This is the hinge pin of a powered seat that lifts patients of up to 120 kg from sitting to standing. Positions are measured from the hinge's midplane.

- Two fixed lugs, each 5 mm thick, have 12 mm reamed holes. Their faces lie at 17.5 and 22.5 mm on each side.
- The moving arm turns on two dry composite bushes of 12 mm bore, which lie from 4.9 to 16.9 mm on each side.
- Radial load 5.1 kN, shared equally by the two sides, while the arm turns through 90° in 23 s.
- The pin must not work its way out, and must come out with hand tools for service.
- There is free room to 35 mm on each side, up to the leg cuffs. For service a cuff can be lowered, which clears its side to over 200 mm.
- Indoor use, with no greasing. 200 pins a year.

Dry bushes wear quickly on a soft or rough shaft. The pin is therefore turned from C45, hardened at its skin and ground to 11.95 mm, which slides into the 12 mm holes.

Each side carries 2.6 kN. From the bush's middle to the lug's middle is 9.1 mm, so the pin bends with 24 N m. At that section it has an M6 thread inside, which leaves about 157 mm³ and gives 150 MPa. C45 carries this.

Both ends are tapped M6, 12 mm deep, for a screw and large washer, so either end can be undone with a hex key. Medium thread locker keeps the screws from working loose as the arm swings, and still yields to hand tools; a second key in the other end keeps the pin from turning along. Once one screw is out, the pin is drawn out by the other. This takes room to 73 mm. The screws' heads end at 27.5 mm, and the 7.5 mm from there to a cuff is too little for a hex key, so both cuffs are lowered first. A 5 mm bore runs right through between the threads.

The length is 45.2 mm over lugs that measure 45 mm. The washers then tighten against the pin and leave 0.1 mm at each lug. The ends are chamfered 0.5 mm to enter the bushes, and the pin is blackened.

The part in build123d (millimetres):

```python
"""Seat pin."""

from functools import cache
from build123d import *

BOTH = (-1, 1)
Z = Vector(0, 0, 1)
UP = (Align.CENTER, Align.CENTER, Align.MIN)
PITCH = {3: 0.5, 4: 0.7, 5: 0.8, 6: 1, 8: 1.25, 10: 1.5, 12: 1.75}
JOURNAL_D = 11.95
LEAD_IN = 0.5
SLEEVE_TUBE = (35, 35, 2, 3)
BEAM_HALF = SLEEVE_TUBE[0] / 2
LUG_T = 5


def turned(points):
    """A profile of (diameter, z) revolved about z."""
    with BuildPart() as part:
        with BuildSketch(Plane.XZ):
            Polygon(*[(d / 2, z) for d, z in points], align=None)
        revolve(axis=Axis.Z)
    return part.part


def holes(d, mouths, along, depth):
    """Cuts round holes into the part being built."""
    with Locations(*[Plane(mouth, z_dir=along).location for mouth in mouths]):
        Cylinder(d / 2, depth, align=UP, mode=Mode.SUBTRACT)


PIN_TAP = 12
SEAT_PIN_END = BEAM_HALF + LUG_T + 0.1


def tapped_pin(d, end):
    c = LEAD_IN
    with BuildPart() as pin:
        add(turned([(0, -end), (d - 2 * c, -end), (d, c - end), (d, end - c), (d - 2 * c, end), (0, end)]))
        for e in BOTH:
            holes(6, [(0, 0, e * end)], -e * Z, PIN_TAP)
        holes(6 - PITCH[6], [(0, 0, end)], -Z, 2 * end)
    return pin.part


@cache
def make_seat_pin():
    return tapped_pin(JOURNAL_D, SEAT_PIN_END)


result = make_seat_pin()
```
